- Last idler before a servo's output gear: 0.19 N m at the peak, for half a second.
- Runs on a fixed, hardened 0.995 mm pin between two shims. Positions are from the rear shim's face; the front one is at 4.83 mm.
- Driving pinion, axis 3.7 mm to one side: 10 teeth, module 0.25, 25 degrees, shift +0.2, from 0.03 to 1.93 mm; it turns twice as fast.
- Output gear, axis 4 mm to the other side: 22 teeth, module 0.25, 25 degrees, shift −0.25, from 1.83 to 4.73 mm, with 0.1 mm of float toward the front; it turns 2.2 times slower. Behind it the output's neck is 2.5 mm across.
- Backlash 0.006 mm in both meshes, because play here shows at the arm.
- Lithium grease; 2,000 a year.

A 20-tooth wheel and a 10-tooth pinion give the two ratios. The wheel sits at the rear, beside the output's thin neck, because the output gear fills the space in front. At 5.30 mm across it clears the neck by 0.1 mm, and its 1.6 mm face ends 0.2 mm behind the output gear, more than that gear floats.

The pinion is 3.17 mm long, so it covers nearly all of the output gear's 2.9 mm face, wherever that floats. Its teeth carry 156 N, with flanks near 2,300 MPa. That calls for case-hardened 16MnCr5, shifted teeth and full round roots.

Teeth this fine are metal injection moulded, wheel and pinion in one, so the torque crosses no joint. The bore is honed to 1.0 mm after case-hardening, for 0.005 mm of play: a broach would not cut the hard case, and a bore finished earlier would move in the heat. Moulding scatters more than 0.006 mm of backlash allows, so finished gears are graded on a roll tester and matched with their neighbours.

The model, in CadQuery:

```python
"""Gear E, the idler. z = 0 is the wheel's rear face, 0.03 mm in front of the rear shim; the pinion points to -z, which is toward the front."""

import math
import cadquery as cq

EDGE = 0.1  # chamfer of outer edges, tooth ends and small bores
STUB = 0.9  # modules: the pinions' short tips keep a land that the mould fills


class Gear:
    def __init__(self, module, teeth, shift, pressure, backlash, addendum=STUB, foot=0.85):
        self.module = module
        self.teeth = teeth
        self.shift = shift
        self.pressure = pressure
        self.backlash = backlash
        self.addendum = addendum
        self.foot = foot  # how deep the flank runs, in modules


CENTRES = 3.7  # pin 2 to 3


def involute(angle):
    return math.tan(angle) - angle


def mate(pinion, teeth, centres):
    """The wheel for a pinion, shifted to suit the distance between their axes."""
    alpha, both = math.radians(pinion.pressure), pinion.teeth + teeth
    working = math.acos(pinion.module * both / 2 * math.cos(alpha) / centres)
    shift = (involute(working) - involute(alpha)) * both / (2 * math.tan(alpha)) - pinion.shift
    return Gear(pinion.module, teeth, shift, pinion.pressure, pinion.backlash, addendum=1, foot=0.65)


CLOSE_MESH = 0.006
PINION = {"D": Gear(0.25, 10, 0.2, 25, CLOSE_MESH), "E": Gear(0.25, 10, 0.25, 25, CLOSE_MESH)}
WHEEL = mate(PINION["D"], 20, CENTRES)
FACE = 1.6
OUTPUT_FACE = 2.9
GATE_R = 1.45  # the gate's stub lies in a dimple of each wheel
GATE_DIMPLE = (0.9, 0.1)
PIN_BORE = 1
END_PLAY = 0.03
SHIM_T = 0.1
SHIM_GAP = END_PLAY + SHIM_T  # thicker or thinner shims set each stack's end play
SHAFT_PLAY = 0.1  # the output's end play, so that the case screws never preload its bearings
PINION_L = OUTPUT_FACE + 4 * SHAFT_PLAY - SHIM_GAP


def polar(radius, angle):
    return radius * math.cos(math.radians(angle)), radius * math.sin(math.radians(angle))


def tip_d(gear):
    return gear.module * (gear.teeth + 2 * gear.addendum + 2 * gear.shift)


def foot_d(gear):
    """Where the flanks end and the root's fillet begins."""
    return gear.module * (gear.teeth - 2 * gear.foot + 2 * gear.shift)


def flank(gear, foot, tip):
    """Five points (radius, degrees from the tooth's middle) of an involute flank."""
    alpha = math.radians(gear.pressure)
    pitch_r = gear.module * gear.teeth / 2
    base_r = pitch_r * math.cos(alpha)
    half = (gear.module * (math.pi / 2 + 2 * gear.shift * math.tan(alpha)) - gear.backlash / 2) / (2 * pitch_r) + involute(alpha)
    start = max(base_r, foot)
    radii = [start + (tip / 2 - start) * (k / 4) ** 1.5 for k in range(5)]
    return [(r, math.degrees(half - involute(math.acos(min(base_r / r, 1))))) for r in radii]


def toothed(gear):
    """A gear's section with full round roots, with a tooth on +x."""
    foot, tip = foot_d(gear) / 2, tip_d(gear)
    side, step = flank(gear, foot, tip), 360 / gear.teeth
    heel = side[0][1]
    section = cq.Workplane("XY").moveTo(*polar(foot, -heel))
    for k in range(gear.teeth):
        middle = k * step
        rising = [polar(r, middle - a) for r, a in side]
        falling = [polar(r, middle + a) for r, a in reversed(side)]
        section = (
            section.lineTo(*rising[0])
            .spline(rising[1:], includeCurrent=True)
            .threePointArc(polar(tip / 2, middle), falling[0])
            .spline(falling[1:], includeCurrent=True)
            .lineTo(*polar(foot, middle + heel))
            .tangentArcPoint(polar(foot, middle + step - heel), relative=False)
        )
    return section.close()


def teeth(gear, length):
    """A toothed length from z = 0 down, chamfered at its lower end."""
    r = tip_d(gear) / 2
    chamfer = (
        cq.Workplane("XZ")
        .polyline([(r - 2 * EDGE, -length - EDGE), (r + EDGE, -length - EDGE), (r + EDGE, 2 * EDGE - length)])
        .close()
        .revolve(360, (0, 0, 0), (0, 1, 0))
    )
    return toothed(gear).extrude(-length).cut(chamfer)


mouth = PIN_BORE + 2 * EDGE

result = (
    teeth(WHEEL, FACE)
    .union(teeth(PINION["E"], PINION_L).translate((0, 0, -FACE)))
    .faces(">Z").workplane(origin=(0, 0, 0))
    .cskHole(PIN_BORE, mouth, 90)
    .faces("<Z").workplane(origin=(0, 0, 0))
    .cskHole(PIN_BORE, mouth, 90)
    .faces(">Z").workplane(origin=(0, 0, 0))
    .center(GATE_R, 0)
    .circle(GATE_DIMPLE[0] / 2)
    .cutBlind(-GATE_DIMPLE[1])
)
```
